This is the lowest spring of a prosthetic foot, the one that meets the ground through shell and shoe at both heel and toe. Take the bolt line under the ball as datum. There an upper leaf lies on the part, sloping 11 degrees down to the toe and ending 16 mm ahead; two M6 bolts at ±13 mm come down through it, with 6.2 mm of thread left to engage. Rubber wedges hold the part down between 89 and 114 mm behind, where its top lies 23 to 27 mm higher than at the bolts. A step presses up with 1,470 N, either 47 mm ahead and 13 mm to one side, or 157 mm behind. The shell has rounded ends and leaves 60 mm ahead, 178 mm behind and 60 mm of width; inside that it is moulded round the leaf's ends and grips them by 0.3 mm a side. Yearly quantity: 200.

Heel and toe both work as short cantilevers, so one even thickness serves the whole leaf. I mill it from 7075-T6, 52 mm wide and 8.5 mm thick.

At heel strike the load stands 55 mm behind the middle of the wedges: 81 N m / 626 mm³ = 129 MPa. The thickness also gives the M6 bolts their thread, tapped right through, so no nuts stand under the foot.

The heel part lies higher than the ball, as in a shoe with a heel, and the toe turns up by about 12 degrees for rolling off. Corners of 24 and 20 mm fit the shell's rounded ends.

A slit 5 mm wide and 24 mm long splits the toe, so each half can give on uneven ground. If one half takes the full load, 18.7 mm ahead of the slit's root, it sees 27.5 N m / 283 mm³ = 97 MPa. The slit's inner corners are rounded, and the leaf is tumbled and painted.

The part in CadQuery (millimetres):

```python
"""Sole blade. x points to the toe, y to the wearer's left, z up. The bolt line under the ball lies at x = 97, z = -193.5, on the leaf's top."""

import math
import cadquery as cq

SIDES = (1, -1)  # outer (lateral) and inner (medial)


def polar(radius, degrees, about=(0, 0)):
    return (about[0] + radius * math.cos(math.radians(degrees)), about[1] + radius * math.sin(math.radians(degrees)))


def slant(origin, degrees, along, across=0):
    """A place along a slanted line, and to the left of it."""
    return polar(across, degrees + 90, polar(along, degrees, origin))


def at_y(point, y):
    return (point[0], y, point[1])


JOINT_AT = (97, -193.5)
JOINT_SLOPE = -11
SOLE_W = 52
SOLE_T = 8.5
BLADE_SLIT = 5
SLIT_L = 24
TOE_BOLT_Y = 13
TOE_BOLT_D = 6
JOINT_NORMAL = at_y(polar(1, JOINT_SLOPE + 90), 0)


def heading(a, b):
    return math.degrees(math.atan2(b[1] - a[1], b[0] - a[0]))


SOLE_PATH = [(-74, -172.3), (-6, -170, 70), (*slant(JOINT_AT, JOINT_SLOPE, -56, -SOLE_T / 2), 70), (*slant(JOINT_AT, JOINT_SLOPE, 25, -SOLE_T / 2), 42), (150, -196)]
SOLE_RUN = [polar(3, heading(*SOLE_PATH[1::-1]), SOLE_PATH[0]), *SOLE_PATH[1:-1], polar(3, heading(*SOLE_PATH[-2:]), SOLE_PATH[-1])]
HEEL, TOE = SOLE_PATH[0], SOLE_PATH[-1]
LENGTH = math.dist(HEEL, TOE)
HEEL_R, TOE_R = 24, 20


def path_side(path, across):
    """The ends of the lines and arcs that run beside a path with rounded corners."""
    heads = [heading(a, b) for a, b in zip(path, path[1:])]
    row = [slant(path[0], heads[0], 0, across)]
    for p, before, after in zip(path[1:], heads, heads[1:]):
        back = p[2] * math.tan(math.radians(abs(after - before) / 2))
        row += [slant(p, before, -back, across), slant(p, after, back, across)]
    return row + [slant(path[-1], heads[-1], 0, across)]


def strip(path, thickness):
    """The outline of a band of even thickness along a path with rounded corners."""
    lower, upper = path_side(path, -thickness / 2), path_side(path, thickness / 2)
    outline = cq.Workplane("XZ").moveTo(*upper[0])
    for row in (lower, upper[::-1]):
        outline = outline.lineTo(*row[0])
        for start, end in zip(row[1:-1:2], row[2:-1:2]):
            outline = outline.lineTo(*start).tangentArcPoint(end, relative=False)
        outline = outline.lineTo(*row[-1])
    return outline.close()


# the chord runs from heel to toe
chord = cq.Plane(
    origin=at_y(HEEL, 0),
    xDir=at_y(polar(1, heading(HEEL, TOE)), 0),
    normal=at_y(polar(1, heading(HEEL, TOE) + 90), 0),
)

# A milled leaf seen square to its chord, from the heel.
blade_plan = (
    cq.Sketch()
    .rect(LENGTH, SOLE_W)
    .vertices("<X")
    .fillet(HEEL_R)
    .reset()
    .vertices(">X")
    .fillet(TOE_R)
    .reset()
)
plan = cq.Workplane(chord).center(LENGTH / 2, 0).placeSketch(blade_plan).extrude(40, both=True)

slit_start, slit_end = LENGTH - SLIT_L, 250
toe_slit = (
    cq.Sketch()
    .rect(slit_end - slit_start, BLADE_SLIT)
    .vertices("<X")
    .fillet(BLADE_SLIT / 2 - 0.1)
    .reset()
)
slit = (
    cq.Workplane(chord)
    .center((slit_start + slit_end) / 2, 0)
    .placeSketch(toe_slit)
    .extrude(40, both=True)
)

bolts = (
    cq.Workplane(cq.Plane(origin=at_y(JOINT_AT, 0), xDir=(0, 1, 0), normal=JOINT_NORMAL))
    .pushPoints([(s * TOE_BOLT_Y, 0) for s in SIDES])
    .circle(TOE_BOLT_D / 2)
    .extrude(2 * SOLE_T, both=True)
)

leaf = strip(SOLE_RUN, SOLE_T).extrude(SOLE_W, both=True).intersect(plan).cut(slit).cut(bolts)

result = leaf
```
